The user of a slide reads its position from this ring, which turns with a feed screw of 2 mm lead and must show steps of 0.025 mm or finer. It fits on a hub of 18.96 mm diameter, between a 21.5 mm flange and a fixed 29 mm collar that bears the index line, with 12.3 mm from collar to flange. It has to turn on the hub for zeroing and then be held by an M4 x 5 set screw, in oil and chips. Plan for 4,000 a year.

One hundred divisions of a 2 mm lead give 0.02 mm each. On a 29 mm diameter, level with the collar, the lines are 0.9 mm apart, which the eye can still separate.

The ring is free-cutting steel: turned, drilled, engraved and plated so that the lines stay legible in oil. It is 12 mm long, which leaves 0.3 mm to the collar so the two don't rub. The 19 mm bore turns freely on the hub.

Lines are 2.5 mm long, every fifth 3.5 mm and every tenth 5 mm. Zero is a single 9 mm line. The M4 hole is centred 7.5 mm from the reading edge at the seventy-fifth line, so its rim clears the short lines there. The 5 mm wall takes the whole set screw, and nothing sticks out to catch a finger.

The part in CadQuery (millimetres):

```python
"""Dial. Turns on its hub to be zeroed; a set screw clamps it."""

import cadquery as cq

BREAK = 0.3
DIAL_D = 29
DIAL_L = 12
SET_SCREW_D = 4
DIAL_SCREW_Z = 7.5
DIAL_BORE = 19
TICKS, TICK_DEPTH, TICK_SHORT, TICK_FIFTH, TICK_TENTH, TICK_ZERO = 100, 0.2, 2.5, 3.5, 5, 9  # 0.02 a division


def tick(length):
    """An engraved line on the dial's diameter, on the +y side, from z = 0."""
    return cq.Workplane("XY").center(0, DIAL_D / 2).polygon(4, 2 * TICK_DEPTH).extrude(length)


def tick_length(k):
    return TICK_ZERO if k == 0 else TICK_TENTH if k % 10 == 0 else TICK_FIFTH if k % 5 == 0 else TICK_SHORT


dial = (
    cq.Workplane("XY")
    .circle(DIAL_D / 2)
    .circle(DIAL_BORE / 2)
    .extrude(DIAL_L)
    .faces("<Z or >Z")
    .edges()
    .chamfer(BREAK)
)
set_screw_hole = cq.Workplane("YZ").center(0, DIAL_SCREW_Z).circle(SET_SCREW_D / 2).extrude(DIAL_D)
ticks = cq.Compound.makeCompound(
    [tick(tick_length(k)).rotate((0, 0, 0), (0, 0, 1), 360 * k / TICKS).val() for k in range(TICKS)]
)

result = dial.cut(set_screw_hole).cut(cq.Workplane(obj=ticks))
```
